- Closes the rod end of a 40 mm air cylinder, guides the rod and joins two housings on one axis.
- Datum: the joint between the housings; plus is forward, away from the cylinder.
- Rod: 9.96 diameter, hardened and ground, 8.29 stroke, with a lip seal 10 x 14 x 2.8. Side thrust is taken elsewhere.
- Cylinder mouth: 42 bore, O-ring 39.5 x 1.5. Air enters by a 2.5 hole centred at −5.
- Front housing: bore 45 to +1.5, then bore 32 to +3.2, where two cheeks 16 apart give support. Over the middle 18 mm of their width, grooves leave them 20 apart.
- Two nested springs seat at +1.5: outside diameter 27.5, innermost bore 17.6, up to 187 N.
- The piston's 17 mm hub must stop at −5.71, pushed by up to 820 N.
- Pressure 8 bar, oiled or unoiled air. Yearly need: 800.

A hardened rod wants a softer bearing that tolerates poor lubrication, so I turn this from phosphor bronze. Bore, spigot, collar and both seal grooves come from one chucking, which keeps the rod on the housings' common axis.

The spigot is 41.96 mm and the collar 44.96 mm, each 0.04 mm under its seat. The collar is 1.3 mm thick in a 1.5 mm recess, so the housings close on each other and not on the bronze. The 31.5 mm nose bears on the cheeks, and springs and air keep it there.

The spigot reaches back 4.4 mm. That holds the O-ring groove and covers only a 0.65 mm strip of the air hole. The groove's root of 39.6 mm squeezes the 1.5 mm cord by a fifth.

A 17 mm hub continues to −5.71 as the piston's stop. Around it a milled pocket, 28.2 mm outside, centres the outer spring by its outside and the inner one by its bore.

CAD program (build123d, mm):

```python
"""Guide bushing."""

from math import cos, radians, sin, sqrt, tan
from build123d import *

EDGE = 0.3
LEAD = 0.3
CYLINDER_LENGTH = 28
DRILL_POINT = 140
PIVOT_X, PIVOT_Z = 24.5, 46
OPEN, PAST = 20, 2  # degrees each side of parallel
TAIL = (-7, -9)
LINK = 14
HEAD_PIN_X = 4.5


def tail_pin(angle):
    """x and z of a jaw's link pin, with the jaw opened by angle from parallel."""
    c, s = cos(radians(angle)), sin(radians(angle))
    return PIVOT_X + TAIL[0] * c + TAIL[1] * s, PIVOT_Z - TAIL[0] * s + TAIL[1] * c


def head_pin(angle):
    """z of the crosshead's pins at that jaw angle."""
    x, z = tail_pin(angle)
    return z + sqrt(LINK**2 - (x - HEAD_PIN_X) ** 2)


STROKE = round(head_pin(OPEN) - head_pin(-PAST), 2)
FLOOR = 3
MOUTH = 42
PISTON_LENGTH = 11
HUB = 17
SPRING_SEAT = 28.2
ROD = 10
SPIGOT, SPIGOT_PLAY = 4.4, 0.04
COLLAR, COLLAR_SEAT, COLLAR_PLAY = 45, 1.5, 0.1  # centres it in the front housing; the housings close on each other
NOSE = 31.5
NOSE_SEAT = 3.2
RING_ROOT = 39.6
RING_AT = -3.4
RING_GROOVE = 2
ROD_SEAL = 14
ROD_SEAL_AT = -4.2
ROD_SEAL_GROOVE = 3.2
BUSHING_SEAT_AT = 1.5
OPEN_STOP = FLOOR + PISTON_LENGTH + STROKE - CYLINDER_LENGTH
DOWN = (Align.CENTER, Align.CENTER, Align.MAX)
UP = (Align.CENTER, Align.CENTER, Align.MIN)


def point(d):
    """Length of a drill's point."""
    return d / 2 / tan(radians(DRILL_POINT / 2))


def facing(origin, way):
    """A place on a face that looks this way; holes go in against it."""
    return Plane(origin, z_dir=way).location


def hole(d, depth, lead=0.0, pointed=False):
    """Cuts a hole at the current locations, with a lead-in chamfer and the drill's point if asked."""
    Cylinder(d / 2, depth, align=DOWN, mode=Mode.SUBTRACT)
    if lead:
        Cone(d / 2, d / 2 + lead, lead, align=DOWN, mode=Mode.SUBTRACT)
    if pointed:
        with Locations((0, 0, -depth)):
            Cone(0, d / 2, point(d), align=DOWN, mode=Mode.SUBTRACT)


def half_section(corners):
    """The sketch of a turned piece, from (diameter, z) corners."""
    with BuildSketch(Plane.XZ) as section:
        with BuildLine():
            Polyline([(d / 2, z) for d, z in corners], close=True)
        make_face()
    return section.sketch


spigot, collar, face = MOUTH - SPIGOT_PLAY, COLLAR - SPIGOT_PLAY, COLLAR_SEAT - COLLAR_PLAY
with BuildPart() as bushing:
    revolve(half_section([
        (0, OPEN_STOP), (HUB, OPEN_STOP), (HUB, -SPIGOT), (spigot - 2 * EDGE, -SPIGOT), (spigot, EDGE - SPIGOT), (spigot, COLLAR_PLAY),
        (collar, COLLAR_PLAY), (collar, face - EDGE), (collar - 2 * EDGE, face), (NOSE, face),
        (NOSE, NOSE_SEAT - EDGE), (NOSE - 2 * EDGE, NOSE_SEAT), (0, NOSE_SEAT)]), Axis.Z)
    with BuildSketch(Plane.XY.offset(RING_AT)):
        Circle(MOUTH / 2)
        Circle(RING_ROOT / 2, mode=Mode.SUBTRACT)
    extrude(amount=RING_GROOVE, mode=Mode.SUBTRACT)
    with BuildSketch(Plane.XY.offset(BUSHING_SEAT_AT)):
        Circle(SPRING_SEAT / 2)
        Circle(HUB / 2, mode=Mode.SUBTRACT)
    extrude(amount=OPEN_STOP - BUSHING_SEAT_AT, mode=Mode.SUBTRACT)
    with Locations((0, 0, NOSE_SEAT), facing((0, 0, OPEN_STOP), (0, 0, -1))):
        hole(ROD, NOSE_SEAT - OPEN_STOP, LEAD)
    with Locations((0, 0, ROD_SEAL_AT)):
        Cylinder(ROD_SEAL / 2, ROD_SEAL_GROOVE, align=UP, mode=Mode.SUBTRACT)

result = bushing.part
```
